Each of the 36 slots in a servo motor's stator needs a lining that keeps the winding, at up to 300 V, off the earthed steel. The stack is 130 mm long; measured from the motor's axis, a slot is 6.55 mm wide at radius 58 mm and 9.7 mm at its floor at 76 mm, with 2 mm floor corners, and the stacked sheets stagger by up to 0.1 mm. It must hold 72 wires of 1 mm, and a separate cap closes the mouth with legs that lie inside the lining and reach out to radius 62.3 mm. The winding runs at about 130 °C, is switched off at 145 °C and is varnished in place; 108,000 linings are needed a year.

The lining should take as little of the slot as it can while surviving the wires being drawn in. PET film of 0.3 mm does this: 300 V across it is only 1 kV/mm, so handling and abrasion set the thickness, not the voltage. At 130 °C PET is at the end of its lasting range, and 145 °C may come only briefly.

It is cut flat on a steel-rule die, as a strip about 42 mm wide, and folded into a U. The fold follows the slot with 0.12 mm of play on each side, which covers the sheets' stagger and later fills with varnish.

The length is 136 mm. The 3 mm that stand out at each end keep the wires off the stack's sharp edge, where they turn towards the next slot.

The legs stop at radius 58.3 mm, just short of the slot's narrow end. The cap's legs then overlap them by 4 mm, so no straight gap leads from wire to steel.

The model, in FreeCAD:

```python
"""Slot liner."""

import FreeCAD as App
import Part
from FreeCAD import Vector
from math import cos, radians, tan

STACK_L = 130
SLOTS = 36
SLOT_PITCH = 360 / SLOTS
SLOT_FLOOR = 76
SLOT_FLOOR_W = 9.7
SLOT_R = 2
LINER_T, LINER_OVER, LINER_EDGE = 0.3, 3, 58.3
LINER_PLAY = 0.12  # on each side, for the stagger of the stacked sheets; varnish fills it


def slot_half(radius, inset=0):
    """Half the width of a slot, whose flanks leave parallel teeth."""
    return SLOT_FLOOR_W / 2 - (SLOT_FLOOR - radius) * tan(radians(SLOT_PITCH / 2)) - inset / cos(radians(SLOT_PITCH / 2))


LINER_L = STACK_L + 2 * LINER_OVER
LINED = LINER_PLAY + LINER_T


def slot_prism(inset):
    """The slot's space from the liner's edge to its floor, inset on all sides, with rounded floor corners."""
    floor = SLOT_FLOOR - inset
    edge_half = slot_half(LINER_EDGE, inset)
    floor_half = slot_half(floor, inset)
    wire = Part.makePolygon([
        Vector(LINER_EDGE, -edge_half, 0),
        Vector(floor, -floor_half, 0),
        Vector(floor, floor_half, 0),
        Vector(LINER_EDGE, edge_half, 0),
        Vector(LINER_EDGE, -edge_half, 0),
    ])
    prism = Part.Face(wire).extrude(Vector(0, 0, LINER_L))
    corners = [e for e in prism.Edges
               if abs(e.CenterOfMass.z - LINER_L / 2) < 1e-3 and abs(e.CenterOfMass.x - floor) < 1e-3]
    return prism.makeFillet(SLOT_R - inset, corners)


result = slot_prism(LINER_PLAY).cut(slot_prism(LINED))
Part.show(result)
```
